- Holds a small flag on the back of a robot figure.
- Neighbour: the flat, upright back of a plastic shell about 3 mm thick. It has two 4.5 mm holes for M4 screws, level with each other and 50 mm apart.
- Pole: a 6 mm glass-fibre rod, 670 mm long. It leans 19° outward in a plane parallel to the shell. Its foot is 30 mm below the screws and 14 mm outboard of the inner one.
- Flag: 265 x 200 mm at the pole's top. A draught of 5 m/s puts under 1 N on it, about half a metre above the socket.
- Screw heads must be reachable with the pole in place.
- One per robot, 5 a year.

A leaning barrel on an upright plate is awkward to machine and simple to print, so it is one piece in PA12 with no tooling.

The plate is 70 x 20 mm and 4 mm thick, with rounded ends about the two 4.5 mm holes. The barrel crosses it midway between the screws, which leaves about 11 mm beside each M4 head for the key.

The pole's hole is 6.2 mm wide, for the rod and a film of glue, and 66 mm deep. Printed PA12 is only true to about 0.3 mm, so the hole may come out too tight for the rod: it is cleared of powder and opened with a 6.2 mm drill, no deeper than drawn. It ends on a 4 mm floor that carries the rod. A flag load of 1 N half a metre up is 0.5 N m; over that depth it becomes a couple of roughly 10 N.

The rod's axis stands 11 mm off the shell. The barrel is flat on that side, so it lies against the shell over its whole length, and rounded on the outside. At least 5.9 mm of nylon surrounds the hole.

The model, in CadQuery:

```python
"""Pole socket, placed as on the robot: the shell's back is the plane x = 135, z is up and -y is outboard."""

import math
import cadquery as cq

CLEAR = {3: 3.4, 4: 4.5, 5: 5.5, 6: 6.6, 8: 9}  # clearance holes for M3 to M8 screws
BACK_X = 135
SOCKET_SCREWS = [(-46, 1300), (-96, 1300)]
POLE_D = 6
POLE_FOOT = (146, -60, 1270)
POLE_LEAN = 19

POLE_WAY = (0, -math.sin(math.radians(POLE_LEAN)), math.cos(math.radians(POLE_LEAN)))


def make_pole_socket():
    plate = (
        cq.Workplane("YZ", origin=(BACK_X, 0, 0))
        .moveTo(-71, 1300)
        .slot2D(70, 20)
        .pushPoints(SOCKET_SCREWS)
        .circle(CLEAR[4] / 2)
        .extrude(4)
    )

    pole_plane = cq.Plane(origin=POLE_FOOT, xDir=(1, 0, 0), normal=POLE_WAY)
    profile = cq.Sketch().push([(-1, 0)]).rect(20, 18).reset().vertices(">X").fillet(8)
    socket = cq.Workplane(pole_plane).workplane(offset=-4).placeSketch(profile).extrude(70)
    bore = cq.Workplane(pole_plane).circle((POLE_D + 0.2) / 2).extrude(66)

    return plate.union(socket).cut(bore)


result = make_pole_socket()
```
